- Holds a rim brake on a bicycle frame, from inside a bored hole.
- Datum: the seat in the frame. The hole is 10 mm wide behind the seat. Ahead of it an 8 mm bore runs 11 mm toward the brake.
- The brake's M6 x 1 stud comes the other way and ends 4.1 mm short of the seat. Some frames are a little thinner, so the stud may reach further.
- Tightened from behind with a 5 mm hexagon key, to 10 N m. That is a pull of about 8.3 kN.
- Rain and road salt collect in the hole.
- 100,000 a year.

The stud stops short of the seat, so the thread has to go and meet it. A 7.9 mm body reaches 10.5 mm into the bore and engages 6.4 mm of the stud. The thread is 9 mm deep, which leaves 2.6 mm for thinner frames.

Inside an 8 mm bore, M6 leaves a wall of only 0.95 mm. The full pull crosses it: 8.3 kN on 20.7 mm² is 400 MPa. So the nut is boron steel 23MnB4 hardened to 32 HRC, roughly 1,000 MPa of strength.

The head is 9.9 mm across and 3 mm high. A 5.1 mm hexagon socket, 4.2 mm deep, starts in its countersunk mouth and runs on into the body. Cold forming makes body, head and socket; piercing, tapping, hardening and zinc plating follow.

CAD program (CadQuery, mm):

```python
"""Recessed nut. z = 0 is its end toward the brake; the seat in the frame, the brief's datum, is at z = 10.5."""

from math import cos, radians, tan
import cadquery as cq

M6 = 6
KEY_5 = 5.1
MOUTH_D = 6.2
MOUTH_ANGLE = 30
NUT_L = 13.5
NUT_D = 7.9
NUT_HEAD_D = 9.9
NUT_HEAD_H = 3
NUT_THREAD = 9
NUT_SOCKET = 4.2

RECESSED_NUT = [(NUT_D / 2 - 0.5, 0), (NUT_D / 2, 0.8), (NUT_D / 2, NUT_L - NUT_HEAD_H), (NUT_HEAD_D / 2, NUT_L - NUT_HEAD_H),
                (NUT_HEAD_D / 2, NUT_L - 1), (NUT_HEAD_D / 2 - 1.1, NUT_L), (MOUTH_D / 2, NUT_L)]
MOUTH_DEPTH = MOUTH_D / 2 * tan(radians(MOUTH_ANGLE))  # to the apex of its cone

nut = (
    cq.Workplane("XZ")
    .polyline([(M6 / 2, 0), *RECESSED_NUT, (0, NUT_L - MOUTH_DEPTH), (0, NUT_THREAD), (M6 / 2, NUT_THREAD)])
    .close()
    .revolve(360, (0, 0), (0, 1))
)

# both corners of the shoulder under the head
shoulder = NUT_L - NUT_HEAD_H
nut = nut.edges(cq.selectors.BoxSelector((-1, -1, shoulder - 0.1), (1, 1, shoulder + 0.1))).fillet(0.2)

bore = cq.Workplane("XY").circle(M6 / 2 - 0.5).extrude(NUT_L)
socket = (
    cq.Workplane("XY")
    .workplane(offset=NUT_L - NUT_SOCKET)
    .polygon(6, KEY_5 / cos(radians(30)))
    .extrude(NUT_SOCKET)
)

result = nut.cut(bore).cut(socket)
```
